A computing module that gives off 6 W sits inside a sealed plastic housing under a robotic mower's nose, and its heat has to get out through the floor. Datum is the centre of a 34 × 34 mm opening in that floor, at the floor's underside. The floor is 3 mm thick. The module's lower face, 30 × 30 mm, is 10 mm above the datum, and a soft thermal pad of 26 × 26 × 2 mm (3 W/mK) goes under it. Four M3 × 8 screws come down through the floor at ±20 mm along and ±36 mm across the mower. A foam gasket, 54 × 86 × 1.5 mm, surrounds the opening and should be squeezed by a third. There is room for 70 × 150 mm with corners rounded to 20 mm, 15 mm deep. Air reaches 40 °C, with wet grass about; the module may reach 90 °C. Make 50,000 a year.

Heat must travel up-to-down through a sealed opening, so one piece of metal does both jobs: it closes the hole and carries the fins. Die-cast A380 gives pedestal, plate and fins in one shot, and then only four M3 holes are tapped. Paint protects it from wet grass, except where the pad lies.

The plate measures 60 × 136 × 3 mm and has ten fins, 7 mm deep and 12 mm apart, wide enough for grass to fall out. Together they offer about 151 cm². At 10 W/m²K that gives 6 / (10 × 0.0151) = 40 K over the air, an estimate to be tested. The pad, squeezed to 1.7 mm, adds 5 K.

A pedestal reaches up through the opening, with a shallow pocket that keeps the pad in place. It is hollow from below, so the casting has no thick lump, and two ribs inside help to spread the heat. Four collars stand 1 mm above the plate, and stop the gasket at 1 mm. Below the plate they stand between fins. Unbroken fins would leave only 1.1 to 1.7 mm free on either side: grass would stick there, and the die's steel would be too thin to last. So the fins on both sides of each collar are interrupted for 10 mm, which leaves 3 mm free; that costs about 9 cm², or 2 K, which the sum above includes.

The part in CadQuery (millimetres):

```python
"""Heat sink. The ribbed plate under the floor; its pedestal reaches up towards the computing module.
The brief's datum, at the floor's underside, is x = y = 0, z = 106 (FRONT_Z)."""

import math
import cadquery as cq

WALL = 3
FRONT_Z = 106
SINK = (60, 136)
SINK_Z = 105
SINK_FINS = 10
SINK_PITCH = 12
SINK_SCREWS, SINK_COLLAR, SINK_WINDOW = [(x, y) for x in (-20, 20) for y in (-36, 36)], 6.5, 34
COMPUTER_Z = 119
PAD_Z = COMPUTER_Z - 4.7
SINK_THREAD = 6


def block(width, height, radius, z0, z1, draft):
    """A rounded rectangle at z0 that narrows by its draft on the way to z1."""
    sketch = cq.Sketch().rect(width, height)
    if radius:
        sketch = sketch.vertices().fillet(radius)
    seat = cq.Plane(origin=(0, 0, z0), xDir=(1, 0, 0), normal=(0, 0, z1 - z0))
    return cq.Workplane(seat).placeSketch(sketch).extrude(abs(z1 - z0), taper=draft)


def peg(at, root, tip, d, draft):
    """An upright boss: d across at its tip, wider at its root."""
    length = abs(tip - root)
    flare = length * math.tan(math.radians(draft))
    return cq.Solid.makeCone(d / 2 + flare, d / 2, length, cq.Vector(*at, root), cq.Vector(0, 0, tip - root))


def rib(a, b, y, root, tip, thick, draft):
    """An upright rib along x from a to b: thick at its tip, thicker at its root."""
    thick_root = thick + 2 * abs(tip - root) * math.tan(math.radians(draft))
    return block(b - a, thick_root, 0, root, tip, draft).translate(((a + b) / 2, y, 0))


def tapped(d, drill, depth):
    """A blind tapped hole down from z = 0, drilled on by half its size."""
    end = depth + d / 2
    return (
        cq.Workplane("XZ")
        .polyline([(0, 0), (d / 2, 0), (d / 2, -depth), (drill / 2, -depth), (drill / 2, -end), (0, -end - 0.3 * drill)])
        .close()
        .revolve(360, (0, 0), (0, 1))
    )


part = block(*SINK, 11, SINK_Z, SINK_Z - WALL, 2)

for k in range(SINK_FINS):
    y = SINK_PITCH * (k - (SINK_FINS - 1) / 2)
    beside = any(abs(y - v) < SINK_PITCH for _, v in SINK_SCREWS)  # these fins are interrupted at the collars
    spans = [(-28.5, -25), (-15, 15), (25, 28.5)] if beside else [(-28.5, 28.5)]
    for a, b in spans:
        part = part.union(rib(a, b, y, SINK_Z - 1, SINK_Z - 10, 2, 3))

for p in SINK_SCREWS:
    for z in (SINK_Z - 9, FRONT_Z):
        part = part.union(cq.Workplane(obj=peg(p, SINK_Z - 1, z, SINK_COLLAR, 3)))
for p in SINK_SCREWS:
    part = part.cut(tapped(3, 2.5, SINK_THREAD).translate((*p, FRONT_Z)))

pedestal = block(SINK_WINDOW - 2 * 0.6, SINK_WINDOW - 2 * 0.6, 4 - 0.6, SINK_Z - 1, COMPUTER_Z - 4, 3)
pad = block(26.4, 26.4, 1, COMPUTER_Z - 4, PAD_Z, 10)
hollow = block(SINK_WINDOW - 2 * 3, SINK_WINDOW - 2 * 3, 4 - 3, SINK_Z - 11, COMPUTER_Z - 7, 3)
for y in (-SINK_PITCH / 2, SINK_PITCH / 2):
    hollow = hollow.cut(rib(-20, 20, y, COMPUTER_Z, SINK_Z - 10, 2, 1.5))

result = part.union(pedestal).cut(pad).cut(hollow)
```
